Under each goal of our football table, scored balls drop down a shaft and must run to a store in the middle. You are designing the run between; two per table, 4,000 a year.

Take y from mid-length, x from the centre line and z from the floor. The goal is 200 mm wide and its shaft spans y 683 to 726. The end wall's inner face is at y 727, and can take fixings from z 718 up to its top edge at z 761. The shaft ends just above, at z 762, and lifts away with the table's hinged top, so the run must stay below that. The run ends at y 200, the inner face of an 18 mm bulkhead, passing through a notch 72 mm wide with its sill at z 690. Balls are 35 mm and weigh 17 g.

A gas spring crosses overhead between y 225 and 243; at x −36 its underside is at z 733. Balls must run without help and not spill over the sides. Dry, out of sight, reached only for clearing jams.

The two ends fix the fall: 28 mm in 527 mm, or 3 degrees. I fold the channel from 1 mm galvanised sheet, cut by laser, with no finish since nobody sees it.

It is about 242 mm wide between its walls at the goal, so a ball from either post lands inside, and narrows to 58 mm. There two balls can't lie side by side, and the outside still passes the 72 mm notch. The notch's sill carries that end.

The walls are 42 mm high where balls drop in and fall to 30 mm at the store. At full height the wall would touch the gas spring; cut down, it clears by about 10 mm.

At the goal end a 38 mm flange is bent through 87 degrees, not 90, which leaves 93 degrees between it and the floor, so it lies flat on the upright wall while the floor slopes. Two 5 mm holes, 140 mm apart, take its screws.

CAD program (FreeCAD, mm):

```python
"""Return channel."""

from math import cos, radians, sin, tan
import FreeCAD as App
import Part
from FreeCAD import Vector

BOARD = 18
END = 745
BULKHEAD_Y = 200
FALL = 3
CHANNEL_WIDE = 120
CHANNEL_NARROW = 28
CHANNEL_H = 42
CHANNEL_LOW = 30
CHANNEL_T = 1
CHANNEL_SCREW = (70, 25)
BOTH = (-1, 1)


def flange(start, end, height, t, angle=90):
    """A flange bent up at one thickness' radius from an edge of a sheet that lies to the left of start -> end."""
    foot = Vector(*start, 0)
    along = Vector(*end, 0) - foot
    out = Vector(along.y, -along.x, 0).normalize()
    a = radians(angle)

    def bend(radius, turn):
        return foot + out * (radius * sin(turn)) + Vector(0, 0, 2 * t - radius * cos(turn))

    def tip(radius):
        return bend(radius, a) + (out * cos(a) + Vector(0, 0, sin(a))) * (height - 2 * t)

    outer = Part.Arc(bend(2 * t, 0), bend(2 * t, a / 2), bend(2 * t, a)).toShape()
    leg = Part.makePolygon([bend(2 * t, a), tip(2 * t), tip(t), bend(t, a)])
    inner = Part.Arc(bend(t, a), bend(t, a / 2), bend(t, 0)).toShape()
    root = Part.makeLine(bend(t, 0), bend(2 * t, 0))
    return Part.Face(Part.Wire([outer, *leg.Edges, inner, root])).extrude(along)


def make_channel():
    """Its origin is the foot of the back flange, at y 727 and z 718 in the table; it narrows toward -y.

    Drawn with its floor level; in the table it is tipped by FALL, down toward -y.
    """
    t, length = CHANNEL_T, (END - BOARD - BULKHEAD_Y) / cos(radians(FALL))
    back, tab = -2 * t * tan(radians(45 - FALL / 2)), CHANNEL_SCREW[0] + 15
    outline = [(CHANNEL_NARROW, -length), (CHANNEL_WIDE, back - 3), (tab, back),
               (-tab, back), (-CHANNEL_WIDE, back - 3), (-CHANNEL_NARROW, -length)]
    floor = Part.Face(Part.makePolygon([Vector(x, y, 0) for x, y in outline + outline[:1]]))
    channel = floor.extrude(Vector(0, 0, t)).multiFuse([
        flange((CHANNEL_NARROW, -length), (CHANNEL_WIDE, back - 3), CHANNEL_H, t),
        flange((-CHANNEL_WIDE, back - 3), (-CHANNEL_NARROW, -length), CHANNEL_H, t),
    ])

    # lower under the gas spring
    drop = CHANNEL_H - CHANNEL_LOW
    profile = [(-2 * length, CHANNEL_H - 2 * drop), (length, CHANNEL_H + drop),
               (length, 2 * CHANNEL_H), (-2 * length, 2 * CHANNEL_H)]
    above = Part.Face(Part.makePolygon(
        [Vector(-2 * CHANNEL_WIDE, y, z) for y, z in profile + profile[:1]]
    )).extrude(Vector(4 * CHANNEL_WIDE, 0, 0))
    channel = channel.cut(above).fuse(flange((tab, back), (-tab, back), 38, t, 90 - FALL))

    normal = Vector(0, -cos(radians(FALL)), sin(radians(FALL)))
    up = Vector(0, sin(radians(FALL)), cos(radians(FALL)))
    x, y = CHANNEL_SCREW
    screws = [
        Part.makeCylinder(5 / 2, 4 * t, Vector(way * x, 0, 0) + up * y - normal * (2 * t), normal)
        for way in BOTH
    ]
    return channel.cut(screws).removeSplitter()


result = make_channel()
Part.show(result)
```
